- This shaft joins both driven wheels of a small indoor robot and turns at about 170 rpm.
- All positions are from its mid-length, the same on both sides.
- Bearings: bore 2, width 2.5, inner ring 2.9 across, outer faces at 8.65. Their housing bores are 5 mm, and the shaft is fitted through one of them.
- A gear on one side and an encoder hub on the other fill 8.65 to 14.75, bore 2. Each has an M2 set screw at 13.05.
- Wheel hubs start at 14.75, with blind 2 mm bores 5.3 deep and an M2 set screw at 16.45. All set screws point the same way.
- The shaft must locate this stack sideways.
- Load: 6.5 N upward at one tyre, 21.25 from the middle; 54 mN m of torque at motor stall.
- Bearings and hubs must come off again for repair.
- Needed: 20 a year.

Bending is worst at a bearing's middle: 6.5 × 13.85 = 90 N mm, or 116 MPa in a 1.99 mm journal. Many steels would carry that. I choose 420 stainless because it hardens, so set screws don't raise burrs that would trap the bearings.

The shaft is turned and its flats are milled. After hardening, the journals and shoulders are ground.

The middle is 4 mm thick for stiffness and still passes the 5 mm housing bore. At each end it steps to 2.9 mm for the last 0.6 mm, so the shoulder touches only the bearing's inner ring. Bearing, hub and wheel then stack outward from that shoulder.

One flat at each end, 0.3 mm deep, runs from 11.5 mm to the tip and serves both set screws. The length is 39.5 mm, which stops 0.3 mm short of the wheel hubs' reamed depth. Chamfers of 0.3 mm lead the bearings on.

CAD program (build123d, mm):

```python
"""Rear axle."""

from build123d import *

SIDES = (-1, 1)  # left, right
LEAD_IN = 0.3  # chamfer on pins and bores
END_PLAY = 0.1
AXLE_D, AXLE_FLAT, AXLE_FLAT_Y, AXLE_MIDDLE_D, AXLE_SHOULDER_L, SLIP = 2, 1.7, 11.5, 4, 0.6, 0.02
BEARING_W = 2.5
BEARING_RING_D = 2.9
CARRIER_HALF = 8.6
COLLAR_Y = CARRIER_HALF + END_PLAY / 2  # the bearings' outer faces
AXLE_SHOULDER_Y = COLLAR_Y - BEARING_W
COLLAR_NOSE = 0.3
GEAR_W = 2.4
GEAR_HUB_L = 3.4
GEAR_Y = COLLAR_Y + COLLAR_NOSE  # the gear's teeth start here, past the nose that touches the bearing's inner ring
WHEEL_HUB_Y = GEAR_Y + GEAR_W + GEAR_HUB_L
WHEEL_BORE_DEPTH = 5.3
AXLE_HALF = WHEEL_HUB_Y + WHEEL_BORE_DEPTH - LEAD_IN

with BuildPart() as axle:
    Cylinder((AXLE_D - SLIP / 2) / 2, 2 * AXLE_HALF)
    chamfer(axle.edges().filter_by(GeomType.CIRCLE), LEAD_IN)
    Cylinder(BEARING_RING_D / 2, 2 * AXLE_SHOULDER_Y)  # the shoulders bear on the inner rings only
    Cylinder(AXLE_MIDDLE_D / 2, 2 * (AXLE_SHOULDER_Y - AXLE_SHOULDER_L))
    with Locations(*[(0, AXLE_FLAT, s * (AXLE_HALF + AXLE_FLAT_Y) / 2) for s in SIDES]):
        Box(AXLE_D, AXLE_D, AXLE_HALF - AXLE_FLAT_Y, mode=Mode.SUBTRACT)  # flats for set screws and wheels

result = axle.part
```
